A tilting camera needs a soft liner between its right side and the metal plate beside it, to damp vibration and add friction. Quantity: 1,500 a year.

Coordinates: x from the frame's centre (nose negative), height from the bottom plate.
- The plate's inner face is 10.75 mm from the centre line, the camera's side 10 mm.
- The camera's M2 screw passes through an arc slot of 5.8 mm radius about (-39.4, 8), from 24° to 67°. A second screw may pass at (-39.4, 8).
- The plate's web is 2 mm thick. Its window has corners at (-39.4, 18.2), (-48.2, 13.1), (-48.2, 7.6), (-43.2, 7.6), (-38.3, 11.3) and (-39.4, 13.3), rounded in that order to radii of 1.8, 1.8, 2, 3, 1.4 and 1 mm.

The liner must stay in place while the camera is out, without glue. It sees 0 to 40 °C and damp.

The gap is 0.75 mm. The liner is 0.85 mm thick, so the camera squeezes it by 0.1 mm and its screw then clamps it flat against the web. Silicone stays soft over the whole temperature range and ignores damp.

To hold it while the camera is out, a collar 1 mm high presses into the plate's window. It is 0.2 mm oversize all round, enough for a loose liner and still easy to push in by hand. The collar stops halfway through the 2 mm web.

Inside the collar the liner is open, so no silicone is spent across the window. The rest spreads past the window's edge to give the camera a broad seat. The arc slot and the lower hole are repeated at 2.2 mm so that the screws pass freely.

It is press moulded, with the mould parted at the collar's root.

The part in build123d (millimetres):

```python
"""Right damper: x from the frame's centre, y up from the bottom plate, z from the metal plate's inner face towards the camera."""

from build123d import *

M2_CLEAR = 2.2
CAGE_Y = 12.75
CAGE = 4
CAGE_INNER_Y = CAGE_Y - CAGE / 2
CAGE_WINDOW = [(-39.4, 18.2, 1.8), (-48.2, 13.1, 1.8), (-48.2, 7.6, 2), (-43.2, 7.6, 3), (-38.3, 11.3, 1.4), (-39.4, 13.3, 1)]
LOW_HOLE = (-39.4, 8)
TILT_R, TILT_FROM, TILT_ARC, TILT_SLOT = 5.8, 24, 43, 2.2
CAMERA_W = 20  # standard 20 mm FPV camera, M2 side screws; a 19 mm one takes a 0.5 washer a side
DAMPER_SQUEEZE = 0.1  # by the camera, whose screws clamp the liner flat against the web
DAMPER = CAGE_INNER_Y - CAMERA_W / 2 + DAMPER_SQUEEZE
DAMPER_OUTLINE = [(-39.2, 20.2, 3), (-49.6, 13.8, 3), (-49.6, 5.4, 3), (-35.2, 5.4, 3), (-30.2, 11.4, 2)]
COLLAR_WALL, COLLAR_H, COLLAR_GRIP = 0.6, 1, 0.2  # it only keeps the liner in place until the camera is in


def outline(corners):
    """A face through corners (x, y, radius)."""
    with BuildSketch() as sketch:
        Polygon(*[c[:2] for c in corners], align=None)
        for x, y, radius in corners:
            if radius:
                fillet(sketch.vertices().sort_by_distance((x, y, 0))[0], radius)
    face = sketch.face()
    return face if face.normal_at().Z > 0 else -face


def tilt_slot():
    with BuildSketch() as sketch:
        SlotArc(CenterArc(LOW_HOLE, TILT_R, TILT_FROM, TILT_ARC, mode=Mode.PRIVATE), TILT_SLOT)
    return sketch.face()


def make_left_damper():
    window = outline(CAGE_WINDOW).outer_wire()
    collar = Face(window.offset_2d(COLLAR_GRIP))
    opening = Face(window.offset_2d(-COLLAR_WALL))
    with BuildPart() as damper:
        extrude(outline(DAMPER_OUTLINE), -DAMPER)
        extrude(collar, COLLAR_H, dir=(0, 0, 1))
        extrude([opening, tilt_slot()], CAGE, both=True, mode=Mode.SUBTRACT)
        with Locations(LOW_HOLE):
            Hole(M2_CLEAR / 2)
    return damper.part


with BuildPart() as damper:
    add(mirror(make_left_damper(), Plane.XY, mode=Mode.PRIVATE))

result = damper.part
```
